Joins a toy robot's helmet to its body so that a child can turn the head. Heights in mm from the top of the body's collar, on the upright axis.

- Collar: flat from radius 18.5 to 28, bore 36.3, plate 2 thick.
- Under it, a retainer is drawn up at -5. It has four screws at 8.4 by 8.4 off the axis, two 4 mm dogs 12.2 to front and back, and a centring ring 15.7 across.
- Between collar and retainer, a foam washer 3 thick and 36.4 inside lies round this part. Three lands on the retainer squeeze it to 2.1, so that it holds the head where it is turned.
- Helmet, in two halves that close round this part: mouth 75.4 across, 7.3 up; behind it a groove 81 across, from 9.6 to 10.8 up, with a 2 wide key at front and back.
- A lead with a 9.8 x 4.5 plug passes through.
- Raised flippers come to rest against its outside.
- Loads: 90 N up on the helmet, or sideways at an ear, 39 up.
- 100,000 a year, indoors.

The part is a dish on a short spigot, turned about one axis and moulded in ABS with a pull straight down.

At the top, a flange 79.2 mm across lies in the helmet's groove. The halves close round it, so the joint needs no screws; two notches take the keys and carry the turning force. Outside, the dish narrows in a smooth curve to a 54 mm waist that rests on the collar.

The spigot is 36 mm across and 5 mm long, which leaves 0.15 mm a side in the bore and brings its end level with the retainer. Its end has a 16 mm hole that centres the retainer and lets the plug through. Four bosses rise inside for the screws, each bearing 22.5 N of an upward pull. Two holes of 4.25 mm take the dogs, so the screws carry no torque.

Walls are about 1.8 mm, but only 1.5 mm where the dish curves up from its waist. Whether dish and screws bear a sideways pull has to be tested.

The part in build123d (millimetres):

```python
"""Neck. Here z = 0 is the table under the robot; the top of the collar, from which the brief measures, lies at z = 106."""

import math
from build123d import *

INNER_WALL = 1.8
PLAY = 0.15
DRAFT = 0.7
LEAD_IN = 0.3
PILOT_D = 2.05
BOSS_D = 5.2
PILOT_L = 7.5
CORNER_R = 1
CHIN_Z = 113.3
HELMET_MOUTH_R = 37.7
COLLAR_Z = 106
COLLAR_T = 2
NECK_R, NECK_SPIGOT_R, NECK_BORE_R, NECK_FLANGE_R, NECK_TOP_Z = 27, 18, 8, 39.6, 116.8
NECK_SCREWS, NECK_DOGS, DOG_D = [(x, y) for x in (8.4, -8.4) for y in (8.4, -8.4)], [(0, 12.2), (0, -12.2)], 4
NECK_WASHER_T = 3
NECK_END_Z = COLLAR_Z - COLLAR_T - NECK_WASHER_T
KEY_RIB_W = 2
Z = Vector(0, 0, 1)


def tan(degrees):
    return math.tan(math.radians(degrees))


def turned(curve=(), corners=(), arc=360, start=90):
    """A solid turned about Z: a smooth curve, closed by straight lines through the corners."""
    with BuildPart() as form:
        with BuildSketch(Plane.XZ.rotated((0, 0, start))):
            with BuildLine():
                if curve:
                    Spline(*curve)
                    Polyline(curve[-1], *corners, curve[0])
                else:
                    Polyline(*corners, close=True)
            make_face()
        revolve(axis=Axis.Z, revolution_arc=arc)
    return form.part


def peg(at, way, d, length, draft=DRAFT):
    """A round boss or hole, d across where it starts, that widens by its draft."""
    plane = Plane(at, z_dir=way)
    return Solid.make_cone(d / 2, d / 2 + length * tan(draft), length, plane) if draft else Solid.make_cylinder(d / 2, length, plane)


def bore(at, way, d, depth, draft=DRAFT):
    """A cored hole with a lead-in, d across at its mouth, that narrows by its draft."""
    r = d / 2
    return Plane(at, z_dir=way) * turned(corners=[(0, -0.1), (r + LEAD_IN + 0.1, -0.1), (r, LEAD_IN), (r - (depth - LEAD_IN) * tan(draft), depth), (0, depth)])


def corners_at(section, *points):
    """The corners of a sketch that lie nearest to these points."""
    return [section.vertices().sort_by_distance(point)[0] for point in points]


r, floor = HELMET_MOUTH_R - PLAY, COLLAR_Z + INNER_WALL
with BuildPart() as part:
    with BuildSketch(Plane.XZ) as section:
        with BuildLine():
            Polyline((NECK_R + 3.2, floor + 4), (NECK_R - 1.2, floor), (NECK_SPIGOT_R - INNER_WALL, floor), (NECK_SPIGOT_R - INNER_WALL - 0.1, NECK_END_Z + INNER_WALL), (NECK_BORE_R, NECK_END_Z + INNER_WALL),
                     (NECK_BORE_R, NECK_END_Z), (NECK_SPIGOT_R - 0.05 - LEAD_IN, NECK_END_Z), (NECK_SPIGOT_R - 0.05, NECK_END_Z + LEAD_IN), (NECK_SPIGOT_R, COLLAR_Z), (NECK_R, COLLAR_Z))
            RadiusArc((NECK_R, COLLAR_Z), (NECK_R + 4.8, COLLAR_Z + 4.3), 8)
            RadiusArc((NECK_R + 4.8, COLLAR_Z + 4.3), (r - 0.05, CHIN_Z - 0.1), -25)
            Polyline((r - 0.05, CHIN_Z - 0.1), (r, CHIN_Z + 2), (NECK_FLANGE_R - 0.05, CHIN_Z + 2.25), (NECK_FLANGE_R, NECK_TOP_Z), (r - INNER_WALL, NECK_TOP_Z), (r - INNER_WALL - 0.05, CHIN_Z + 0.9), (NECK_R + 3.2, floor + 4))
        make_face()
        fillet(corners_at(section, (NECK_R - 1.2, floor), (NECK_SPIGOT_R - INNER_WALL, NECK_END_Z + INNER_WALL), (r - INNER_WALL, CHIN_Z + 0.9)), CORNER_R)
    revolve(axis=Axis.Z)
    add([peg((x, y, NECK_END_Z + PILOT_L), -Z, BOSS_D, PILOT_L - 1) for x, y in NECK_SCREWS])
    add([bore((x, y, NECK_END_Z), Z, PILOT_D, PILOT_L + 1) for x, y in NECK_SCREWS], mode=Mode.SUBTRACT)
    add([peg((x, y, NECK_END_Z - 1), Z, DOG_D + 0.25, 4, 0) for x, y in NECK_DOGS], mode=Mode.SUBTRACT)
    with Locations(*((0, s * (HELMET_MOUTH_R + 2.1), NECK_TOP_Z) for s in (1, -1))):
        Box(KEY_RIB_W + 2 * PLAY, 4, 6, mode=Mode.SUBTRACT)

result = part.part
```
